- Turns a wheel's rotation into the sweep of four toy legs.
- Datum: floor under the body's centre line, 10 mm ahead of the wheel's axis; x outward, y rearward, z up.
- A 6.4 mm eccentric with 0.95 mm throw turns about y 10, z 11, between x 14.05 and 17.
- The bar slides along y on a deck at z 24.9, under legs at z 26.9. It is guided by bosses reaching x 8.6 and a shoulder at x 17.2.
- A 5.2 mm shoulder stands in its path at (15, -1), another beside its path at (11.5, 19.2), and a 2.8 mm rib at y 10 from x 15.5 outward. The deck is open from x 13.9 to 16.9, between 1.6 and 7.4 mm ahead of y 10 and as far behind it.
- At mid stroke it drives the legs at (11.3, -12), (23.9, -2.0), (11.3, 10) and (19.1, 22.4), in slots reaching z 28.8. The slots are about 3.35 mm wide. The second and fourth run out from posts at (15, -1) and (11.5, 19.2); from about 6 mm beyond those posts the legs hang below z 26.9 on both sides of the slot. The legs swing 6 degrees each way.
- Peak wheel torque is 35 mN m. A held leg can put the bar 2 mm out of step with the eccentric, and nothing may break.
- 100,000 a year, at 4 strokes a second.

If the bar were stiff, a held leg would meet at least 35 / 0.95 = 37 N from the wheel. The part therefore has to be a spring as well as a link. Acetal suits both: it slides well and stands repeated bending.

A 1.7 mm plate fills the layer between deck and legs with 0.1 mm below and 0.2 above. Two prongs hang from it to either side of the eccentric, with 0.1 mm of play. They taper from 2.3 mm at the root to 1.1 at the tip, which spreads the bending. At 10 N the root sees 6 x 10 x 13.4 / (2.6 x 2.3²) = 58 MPa, about 2% strain, and the prong gives some 2 mm. The wheel can then turn on past a held leg. The eccentric stretches each prong's inner face, so that face must not meet the plate in a sharp corner. At 10 N the bending there is 6 x 10 x 14 / (2.6 x 2.7²) = 44 MPa, which a sharp corner can more than double, and the prong may crack. The notch for the rib leaves only 0.27 mm of plate beside the prong, and a plain radius that small would still about double the stress. The fillet is therefore long: 0.2 mm along the plate and 0.6 mm down the prong. I reckon that it adds about half to the root's strain, 2% x 1.5 = 3% in one spot, which is usual for acetal snap hooks in frequent use.

Round 3.2 mm pins stand at all four drive points. Two of them stand at the ends of fingers, which reach out inside the slots where the legs hang too low for the plate. The fingers are 2.2 mm wide, so the legs can swing about them. A slot and a notch in the plate let it pass the shoulder and the rib with 1.45 mm of travel each way.

CAD program (CadQuery, mm):

```python
"""Left slide bar."""

import math
import cadquery as cq

DRAFT = 0.7
LEGS = {
    1: ((20.3, -12), [(27.3, -17.1, 22.5), (35.8, -24.2, 24), (51.5, -36.9, 41), (58.6, -57.2, 31.3), (58, -74.6, 17.1), (54, -87.2, 6.6)]),
    2: ((15, -1), [(29.9, -2.6, 22.5), (40.9, -4.2, 24), (63.7, -11.5, 40), (81.4, -28.9, 29.6), (92.6, -43.9, 16.1), (101.3, -55.7, 5.9)]),
    3: ((20.3, 10), [(27.6, 11.1, 22.5), (37.9, 13.4, 24.5), (60.4, 17.8, 42.6), (82.2, 13.4, 29.1), (98, 6.4, 15.4), (113, -0.3, 6)]),
    4: ((11.5, 19.2), [(21.4, 23.4, 22.5), (31.4, 29.3, 24), (50.5, 42.8, 40.6), (65.2, 60.6, 29.3), (74.7, 78.2, 14.9), (82.7, 90.7, 6.1)]),
}
AXLE_Y = 10
WHEEL_D = 22
AXLE_Z = WHEEL_D / 2
BAR = (25, 26.7)
THROW = 0.95
ECCENTRIC_D = 6.4
LEVER = 9
HUB_D = 8.6
SHOULDER_D = {1: 6.2, 2: 5.2, 3: 6.2, 4: 5.2}
TAIL_X = {1: 6.2, 2: 6.2, 3: 6.2, 4: 4.5}
STOP_BOSS = 4.8
BAR_PIN_D = 3.2
BAR_PIN_TOP = 28.6
FINGER_W = 2.2
FORK_X, FORK_W, FORK_PLAY, FORK_END = (14.1, 16.7), (2.3, 1.1), 0.1, AXLE_Z - THROW - 1.2
FORK_FILLET = (0.2, 0.6)  # inside each prong's root: along the plate, of which the notch leaves 0.27, and down the prong
BAR_ROOM = 1.45  # how far the slots let a slide bar go each way
BAR_X = (TAIL_X[2] + STOP_BOSS / 2 + 0.1, LEGS[1][0][0] - SHOULDER_D[1] / 2 - 0.1)  # it runs between the inner bosses, and leg 1's shoulder and the gusset
GUSSET_W, GUSSET_X = 2.8, 15.5  # the third leg's post stands on a gusset between the fork's prongs; its upper half lies in a notch of the bar
BAR_NOTCH = [(x, AXLE_Y + way * (GUSSET_W / 2 + BAR_ROOM)) for x, way in ((BAR_X[1], -1), (GUSSET_X - 0.1, -1), (GUSSET_X - 0.1, 1), (BAR_X[1], 1))]
BAR_OUTLINE = [(BAR_X[0], -14.4), (BAR_X[1], -14.4), (BAR_X[1], -7.2), (19.6, -6), (20.3, 0.6), (19.6, 4), (BAR_X[1], 5.2), *BAR_NOTCH,
               (BAR_X[1], 19.4), (15.7, 22.3), (14.3, 22.3), (14.3, 15), (10.5, 14), (BAR_X[0], 12)]


def lean(height, angle=DRAFT):
    return abs(height) * math.tan(math.radians(angle))


def post(x, y, z0, z1, d, angle=DRAFT):
    """A round boss, d across at z0, that narrows toward z1."""
    return cq.Solid.makeCone(d / 2, d / 2 - lean(z1 - z0, angle), z1 - z0, cq.Vector(x, y, z0), cq.Vector(0, 0, 1))


def heading_of(a, b):
    return math.degrees(math.atan2(b[1] - a[1], b[0] - a[0]))


def lever_side(n):
    """Legs 1 and 3 are driven inboard of their posts and legs 2 and 4 outboard, so that neighbours swing against each other."""
    return -1 if n % 2 else 1


def root_heading(n):
    return heading_of(LEGS[n][0], LEGS[n][1][0])


def pin_radius(n):
    """How far from its post the slide bar drives a leg. Legs 2 and 4 are driven along their roots, so that all swing equally far."""
    return LEVER if lever_side(n) < 0 else LEVER * math.cos(math.radians(root_heading(n)))


def pin_heading(n):
    return 180 if lever_side(n) < 0 else root_heading(n)


def toward_pin(n, distance):
    """The point at a distance from leg n's post, on the line to its pin."""
    (x, y), a = LEGS[n][0], math.radians(pin_heading(n))
    return x + distance * math.cos(a), y + distance * math.sin(a)


def bar_pin(n):
    """Where the slide bar's pin for leg n stands at mid stroke."""
    return toward_pin(n, pin_radius(n))


def prong(way):
    """One prong of the fork: flat toward the eccentric, tapered behind. Its root has a long fillet inside, drawn in narrow flats, and a bevel outside."""
    (reach, high), gap = FORK_FILLET, (ECCENTRIC_D + FORK_PLAY) / 2
    turns = [math.radians(a) for a in range(90, -1, -15)]
    rows = [*((BAR[0] - high * (1 - math.sin(a)), FORK_W[0] + 0.4 * math.sin(a), reach * (1 - math.cos(a))) for a in turns), (FORK_END, FORK_W[1], 0)]
    wires = []
    for z, thick, more in rows:
        x0, x1, y = FORK_X[0] + lean(BAR[0] - z), FORK_X[1] - lean(BAR[0] - z), AXLE_Y + way * (gap + (AXLE_Z - z) * lean(1, 0.55))
        points = [(x0, y - way * more, z), (x1, y - way * more, z), (x1, y + way * thick, z), (x0, y + way * thick, z)]
        wires.append(cq.Wire.makePolygon([cq.Vector(*p) for p in points], close=True))
    return cq.Solid.makeLoft(wires, True)


def make_left_slide_bar():
    """The eccentric works in its fork, which springs when a leg is forced or held. Pins drive legs 1 and 3, and round-ended fingers legs 2 and 4."""
    base = cq.Workplane("XY", origin=(0, 0, BAR[0]))
    bar = base.polyline(BAR_OUTLINE).close().extrude(BAR[1] - BAR[0]).edges("|Z").fillet(0.6)
    slot_w = SHOULDER_D[2] + 0.4
    bar = bar.cut(base.pushPoints([LEGS[2][0]]).slot2D(2 * BAR_ROOM - 0.4 + slot_w, slot_w, 90).extrude(BAR[1] - BAR[0]))

    for n in (2, 4):
        root = HUB_D / 2 + 0.2 + FINGER_W / 2
        finger = (
            base.pushPoints([toward_pin(n, (root + pin_radius(n)) / 2)])
            .slot2D(pin_radius(n) - root + FINGER_W, FINGER_W, pin_heading(n))
            .extrude(BAR_PIN_TOP - 0.4 - BAR[0], taper=DRAFT)
        )
        bar = bar.union(finger)

    for way in (1, -1):
        bar = bar.union(cq.Workplane(obj=prong(way)))

    for n in LEGS:
        pin = cq.Workplane(obj=post(*bar_pin(n), BAR[0], BAR_PIN_TOP - 0.3, BAR_PIN_D + 2 * lean(BAR[1] - BAR[0])))
        tip = post(*bar_pin(n), BAR_PIN_TOP - 0.3, BAR_PIN_TOP, BAR_PIN_D - 2 * lean(BAR_PIN_TOP - 0.3 - BAR[1]), 45)
        bar = bar.union(pin.union(cq.Workplane(obj=tip)))
    return bar


result = make_left_slide_bar()
```
